The wiring box on the side of a robot's forearm needs a lid that also carries a small display. One per robot, 100 a year. It sees rain and the odd knock, but no real load, and comes off for repairs.

Datum: the lower rear corner of the box's open face, x forward, y up.
- The face is 190 × 61 mm with 4 mm corner radii. M3 threads stand at x 4 and 186, each at y 6, 30 and 55.
- The display is a sealed block, 70 × 36 × 7 mm, centred on (142, 30) outside the lid. It has M3 threads 29 mm either side of its centre, open to the back, and its wires leave the back at (160, 30).

Nothing pushes on this lid but the odd knock, so 2 mm 5052 sheet, laser-cut flat, is sufficient. It follows the box's edge and needs no bends.

Six 3.4 mm holes match the box. Two more let the display's screws come from inside, so the display stays on when the lid is off.

The wires pass through a 14 mm hole, much wider than they need, which keeps them clear of the cut edge. The display still overlaps that hole by 10 mm at the nearest side and keeps direct rain off it. Water can creep in between the two flat faces, though, so a bead of sealant under the display's edge, outside its two screws, has to close that joint.

The weak point is the long edges: the box has threads only at its ends, so about 180 mm of edge is unclamped. A bead of sealant has to close it.

The part in build123d (millimetres):

```python
"""Box lid. The brief's datum lies at x 96, y 22 here; z = 0 is the outside, and z = 2 lies on the box."""

from build123d import *

BEAM_LOW = 22
BOX_U = (96, 286)
BOX_TOP = 83
BOX_LID_SCREWS = [(u, v) for u in (100, 282) for v in (28, 52, 77)]
DISPLAY_AT, DISPLAY_PADS, DISPLAY_SCREWS = (238, 52), (256, 52), [(-29, 0), (29, 0)]
CUT = Mode.SUBTRACT
DOWN = (Align.CENTER, Align.CENTER, Align.MAX)


def shifted(points, by):
    return [(x + by[0], y + by[1]) for x, y in points]


def on(side, level, points=((0, 0),)):
    """Places on the face that looks toward side ("+Z", "-X", ...); points give the other two coordinates."""
    axis, normal = "XYZ".index(side[1]), [0, 0, 0]
    normal[axis] = 1 if side[0] == "+" else -1
    across = (0, 1, 0) if axis == 0 else (1, 0, 0)
    return [Plane((*p[:axis], level, *p[axis:]), across, tuple(normal)).location for p in points]


def holes(places, d, depth):
    with Locations(*places):
        Cylinder(d / 2, depth, align=DOWN, mode=CUT)


def slab(outline, z, mode=Mode.ADD, plane=Plane.XY):
    """Extrudes an outline between two levels of a plane."""
    extrude(plane.offset(z[0]) * outline, z[1] - z[0], dir=plane.z_dir, mode=mode)


def rect(x, y, r=0):
    with BuildSketch(mode=Mode.PRIVATE) as sketch, Locations(((x[0] + x[1]) / 2, (y[0] + y[1]) / 2)):
        RectangleRounded(x[1] - x[0], y[1] - y[0], r) if r else Rectangle(x[1] - x[0], y[1] - y[0])
    return sketch.sketch


def box_outline():
    return rect(BOX_U, (BEAM_LOW, BOX_TOP), 4)


with BuildPart() as part:
    slab(box_outline(), (0, 2))
    holes(on("+Z", 2, BOX_LID_SCREWS + shifted(DISPLAY_SCREWS, DISPLAY_AT)), 3.4, 2)
    holes(on("+Z", 2, [DISPLAY_PADS]), 14, 2)  # wide, so that the leads stay clear of its edge

result = part.part
```
